Some versions of a small drone have no sensor on top, and their sensor opening must be blanked off.
- The recess is 22.1 x 12.7 mm with 2.65 mm corners. Its floor is the datum, z = 0.
- The body's surface round it is curved at 450 mm along and 200 mm across. It is highest, at z 1.7, 10.5 mm behind the recess's centre. The blank continues it.
- The opening in the floor is 17.8 mm across and 8.8 mm along, and narrows downward by 3° a side. At each end of its width, a wall 6 mm wide runs down to z −7.4, where its inner face is 8.5 mm from the centre.
- Room below, beside these two walls: 10 mm.
- It goes in from above by hand, without tools, and stays in when the drone is turned over or dropped.
- 100,000 a year.

Fitting without tools suggests a snap, and the two walls under the opening offer an edge to catch. An ABS moulding gives plate and hooks in one piece.

The plate is 21.6 x 12.2 mm, which leaves 0.25 mm all round, and its top follows the body's curves. It is about 1.6 mm thick in the middle.

Two hooks, 4 mm wide, reach 8.9 mm down. Their barbs overlap the walls' lower edges by 0.4 mm and leave 0.15 mm of height to click home. The hooks use the available depth to stay soft: at about 1.2 mm thick and 7.7 mm to the barb, the strain is 1.5 x 1.2 x 0.4 / 7.7² = 1.2%, which ABS takes. The barbs face outward under the plate, so the mould needs a slide over each.

CAD program (CadQuery, mm):

```python
"""Top panel, drawn in the drone's own frame: the recess's floor, z = 0 in the brief, lies at z = 49 here, and its centre at y = -15.5. The tail is toward +y."""

import math
import cadquery as cq

RIB = 1.1
RIB_DRAFT = 0.6  # degrees, ribs, bosses and cored holes
TOP, TOP_Y = 50.7, -5  # highest point of the crown
CROWN_ALONG, CROWN_ACROSS = 450, 200  # its two radii
PANEL_Y, PANEL_SIZE, PANEL_R, PANEL_SEAT = -15.5, (21.6, 12.2), 2.4, 49
PANEL_WINDOW, PANEL_CATCH, PANEL_BARB = (17, 8), 41.6, 0.4  # snap hooks


def tan(degrees):
    return math.tan(math.radians(degrees))


def rib(x0, x1, y0, y1, root, tip, draft=RIB_DRAFT):
    """A drafted block that has this outline at its tip and grows toward its root."""
    width, depth, height = x1 - x0, y1 - y0, root - tip
    growth = 2 * height * tan(draft)
    return (
        cq.Workplane("XY", origin=((x0 + x1) / 2, (y0 + y1) / 2, tip))
        .rect(width, depth)
        .workplane(offset=height)
        .rect(width + growth, depth + growth)
        .loft(ruled=True)
    )


def crown():
    """All that lies under the doubly curved top."""
    edge = TOP - 35**2 / (2 * CROWN_ACROSS)
    centre = TOP - CROWN_ALONG
    return (
        cq.Workplane("XZ", origin=(0, TOP_Y, 0))
        .moveTo(-35, edge)
        .bezier([(0, 2 * TOP - edge), (35, edge)], includeCurrent=True)
        .lineTo(35, -5)
        .lineTo(-35, -5)
        .close()
        .revolve(24, (0, centre), (1, centre))
        .rotate((0, TOP_Y, centre), (1, TOP_Y, centre), -12)
    )


def make_top_panel():
    """Blanks the opening of the obstacle sensor that dearer versions carry."""
    face = PANEL_WINDOW[0] / 2 - 0.1
    panel = (
        cq.Workplane("XY", origin=(0, PANEL_Y, PANEL_SEAT))
        .placeSketch(cq.Sketch().rect(*PANEL_SIZE).vertices().fillet(PANEL_R))
        .extrude(3, taper=2)
        .intersect(crown())
    )
    barb = (
        cq.Workplane("XZ", origin=(0, PANEL_Y, 0))
        .polyline([
            (face - 0.3, PANEL_CATCH - 1.4),
            (face + 0.1 + PANEL_BARB, PANEL_CATCH - 0.45),
            (face + 0.1 + PANEL_BARB, PANEL_CATCH - 0.15),
            (face - 0.3, PANEL_CATCH - 0.15),
        ])
        .close()
        .extrude(1.8, both=True)
    )
    hook = rib(face - RIB, face - 0.05, PANEL_Y - 2, PANEL_Y + 2, PANEL_SEAT + 0.2, PANEL_CATCH - 1.5).union(barb)
    return panel.union(hook).union(hook.mirror("YZ"))


result = make_top_panel()
```
